This shaft takes a robot's forearm drive from a motor coupling to a 60-tooth wheel, module 2, whose axis lies 80 mm away. Measured from the front of the wheel's 20 mm wide teeth, a 6004 bearing (20 x 42 x 12) sits at 82 to 94 mm, a 6003 (17 x 35 x 10) at 217 to 227, a 17 mm lip seal at 235 to 242, and the coupling's 16 mm bore, with a 5 mm keyway, at 247 to 299. Between the bearings the shaft passes through a 30 mm bore, and from 32 to 52 mm another wheel's tips turn 18 mm from its axis. The drive must gear down 3:1, at 7.3 Nm rated, 20 Nm peak and up to 6,600 rpm, in oil. Both bearings go on from the coupling end; 400 are needed a year.

A 3:1 ratio at 80 mm centres gives 20 teeth of module 2, and I cut them on the shaft itself, which saves a key and a fit. It is 16MnCr5: turned, hobbed, case-hardened, then ground on its seats.

Behind the teeth the shaft drops to 26 mm. That is below the 35 mm root, so the hob runs out freely. It clears the neighbouring wheel by 5 mm and gives the 6004 its shoulder. From there the diameters only fall: 20, 19.2, 17 and 16 mm. The 6004 therefore slides freely up to its seat. The 6003 slides over the 16 mm stub, but is then pressed along 20 mm of the 17 mm diameter, where the seal runs, before it reaches its own. The edge where the 17 mm begins is sharp and stands 0.5 mm proud, which can cut the seal's lip, so the seal goes on over a thin fitting sleeve, 17.1 mm outside, that butts against this step and covers the key slot too. A lead-in would leave the slot's edges bare, and would take away the step that stops the coupling. A circlip groove behind the 6003 holds the shaft endwise.

At 20 Nm the teeth push with 1,064 N, 78 mm ahead of the front bearing's middle. The 19.2 mm neck just behind that bearing bends at about 113 MPa, which the hardened steel bears easily. Its stiffness is the weak spot: at that load the shaft slopes by about 0.0035 rad at the teeth, 0.0026 of it from the bend between the bearings. That is 0.07 mm over their 20 mm width, where straight teeth usually stand 0.0005 rad, or 0.01 mm. Uncrowned, they would bear hard on their rear ends, so the hob crowns them by 0.03 mm toward each end. The crown slopes by 2 x 0.03 / 10 = 0.006 rad at the ends, so at 20 Nm the contact centres 10 x 0.0035 / 0.006 = 5.8 mm behind the middle of the teeth, and at 7.3 Nm 2.1 mm, where the end is 10 mm away. A 5 mm key slot, 32 mm long, drives from the coupling.

CAD program (FreeCAD, mm):

```python
"""A4 pinion shaft, along z: the front of its teeth lies at z = 323, and its coupling end points to +z."""

import FreeCAD as App
import Part
from FreeCAD import Vector
from math import acos, cos, degrees, pi, radians, sin, tan


def polar(radius, angle, z=0):
    return Vector(radius * cos(radians(angle)), radius * sin(radians(angle)), z)


def spread(count, first=0):
    return [first + 360 * k / count for k in range(count)]


PRESSURE_ANGLE, BACKLASH = 20, 0.05
CROWN = 0.03  # how far each flank falls back at the ends of the teeth, because the shaft slopes under load


def flank(module, teeth, radius):
    """Half the angle of an involute tooth at a radius."""
    pitch = module * teeth / 2
    lean, here = radians(PRESSURE_ANGLE), acos(min(1, pitch * cos(radians(PRESSURE_ANGLE)) / radius))
    return degrees((pi * module - 2 * BACKLASH) / (4 * pitch) + tan(lean) - lean - tan(here) + here)


def tooth_gap(module, teeth, z, over=0.5, crown=0):
    """The gap between two teeth, about the x axis, open beyond the tips. crown: how far each flank falls back here."""
    pitch = module * teeth / 2
    root, tip = pitch - 1.25 * module, pitch + module + over
    base = pitch * cos(radians(PRESSURE_ANGLE))
    foot, half = max(root + 0.1 * module, base), 180 / teeth + degrees(crown / base)
    one, other = ([polar(r, way * (half - flank(module, teeth, r)), z) for r in (root, foot, (foot + tip) / 2, tip)]
                  for way in (-1, 1))
    return Part.Wire([
        Part.LineSegment(one[0], one[1]).toShape(),
        Part.Arc(one[1], one[2], one[3]).toShape(),
        Part.LineSegment(one[3], other[3]).toShape(),
        Part.Arc(other[3], other[2], other[1]).toShape(),
        Part.LineSegment(other[1], other[0]).toShape(),
        Part.LineSegment(other[0], one[0]).toShape(),
    ])


def gaps(module, count, start, end):
    """The gaps of crowned spur teeth from z = start to end, the first tooth on the x axis."""
    middle, half = (start + end) / 2, (end - start) / 2
    gap = Part.makeLoft([tooth_gap(module, count, middle + k * half, crown=CROWN * k * k)
                         for k in (-1, -0.5, 0, 0.5, 1)], True)
    return [gap.rotated(Vector(0, 0, 0), Vector(0, 0, 1), angle) for angle in spread(count, 180 / count)]


SPIGOT = 5
BEARING_FIT = 0.01
KEYS = {16: (5, 5, 3, 32)}
CIRCLIPS = {17: (1, 16.2, 2.3)}  # DIN 471 by shaft: thickness, groove, width
BEARINGS = {"6003": (17, 35, 10), "6004": (20, 42, 12)}
PLATE_FRONT = 415
MODULE, PINION, GEAR_WIDTH = 2, 20, 20  # input stages
WHEEL_AT = {"A4": 323}
plate_face = PLATE_FRONT - 2 * SPIGOT
PLATE_BEARING = 540
STUB = (570, 610)  # the step at its start stays square and stops the coupling; the seal goes on over a sleeve
STUB_SIZE = 16
tower_front, stub_key, plate_clip = plate_face + BEARINGS["6004"][2], sum(STUB) / 2, PLATE_BEARING + BEARINGS["6003"][2]


def pinion_blank(start, end, edge=0.5):
    """The turned shaft. Edges that stand out get a lead-in."""
    tip = MODULE * (PINION + 2) / 2
    tower, plate, stub = (20 + BEARING_FIT) / 2, (17 + BEARING_FIT) / 2, (STUB_SIZE - BEARING_FIT) / 2
    thickness, groove, _ = CIRCLIPS[17]
    corners = [
        (0, start),
        (tip - edge, start), (tip, start + edge),
        (tip, end - edge), (tip - edge, end),
        (13, end),
        (13, plate_face - edge), (13 - edge, plate_face),
        (tower, plate_face),
        (tower, tower_front + 1),
        (9.6, tower_front + 1),
        (9.6, PLATE_BEARING - edge), (9.6 - edge, PLATE_BEARING),
        (plate, PLATE_BEARING),
        (plate, plate_clip), (groove / 2, plate_clip),
        (groove / 2, plate_clip + thickness + 0.1), (plate, plate_clip + thickness + 0.1),
        (plate, STUB[0]),
        (stub, STUB[0]),
        (stub, STUB[1] - edge), (stub - edge, STUB[1]),
        (0, STUB[1]),
        (0, start),
    ]
    section = Part.Face(Part.makePolygon([Vector(r, 0, z) for r, z in corners]))
    return section.revolve(Vector(0, 0, 0), Vector(0, 0, 1), 360)


def key_body(d, middle):
    """A parallel key, or its slot, on the +x side of a shaft of diameter d."""
    width, height, depth, length = KEYS[d]
    x, y, straight = d / 2 - depth, width / 2, (length - width) / 2
    low, high = middle - straight, middle + straight
    slot = Part.Wire([
        Part.LineSegment(Vector(x, -y, low), Vector(x, -y, high)).toShape(),
        Part.Arc(Vector(x, -y, high), Vector(x, 0, high + y), Vector(x, y, high)).toShape(),
        Part.LineSegment(Vector(x, y, high), Vector(x, y, low)).toShape(),
        Part.Arc(Vector(x, y, low), Vector(x, 0, low - y), Vector(x, -y, low)).toShape(),
    ])
    return Part.Face(slot).extrude(Vector(height, 0, 0))


start = WHEEL_AT["A4"]
end = start + GEAR_WIDTH

piece = pinion_blank(start, end)
piece = piece.cut(gaps(MODULE, PINION, start, end))
piece = piece.cut(key_body(STUB_SIZE, stub_key))

result = piece
Part.show(result)
```
